- Leads dripping wash water from a cart's sheet deck down into a collecting pipe.
- The deck is 2 mm mild steel. Its top lies 30 mm above the pipe's axis and must drain without a lip.
- The pipe is stainless, 16 mm outside with 2 mm walls, and runs level.
- Holes in deck and pipe are cut to suit the neck.
- Both joints must stay tight for years of water with cleaner in it.
- No pressure and hardly any load.
- 450 a year.

Constant wet and cleaner call for stainless, and the pipe is stainless already, so I saw the neck from 304 tube and weld it in at both ends.

I choose 12 x 1 mm. The 10 mm bore is nearly as wide as the pipe's own 12 mm, and 12 mm outside still enters the side of a 16 mm pipe.

The length is 26 mm. The top ends flush with the deck, so no rim holds water back. The lower end stops 4 mm above the pipe's axis. At the flanks of its hole the pipe's outside has curved down to 5.2 mm above that axis, so a square cut still reaches 1.2 mm below the hole's lowest edge. That gives the weld metal all round and saves a saddle cut. Inside, 10 of the pipe's 12 mm height stay open under the neck.

The model, in FreeCAD:

```python
"""Drain neck. z = 0 is its lower end, 4 mm above the pipe's axis."""

import FreeCAD as App
import Part
from FreeCAD import Vector

CART_TOP = 620
DRAIN_Z = 590
NECK_D = 12
NECK_WALL = 1
NECK_FOOT = 4


def sleeve(bore, d, z0, z1):
    outer = Part.makeCylinder(d / 2, z1 - z0, Vector(0, 0, z0))
    inner = Part.makeCylinder(bore / 2, z1 - z0, Vector(0, 0, z0))
    return outer.cut(inner)


NECK_L = CART_TOP - DRAIN_Z - NECK_FOOT

result = sleeve(NECK_D - 2 * NECK_WALL, NECK_D, 0, NECK_L)
Part.show(result)
```
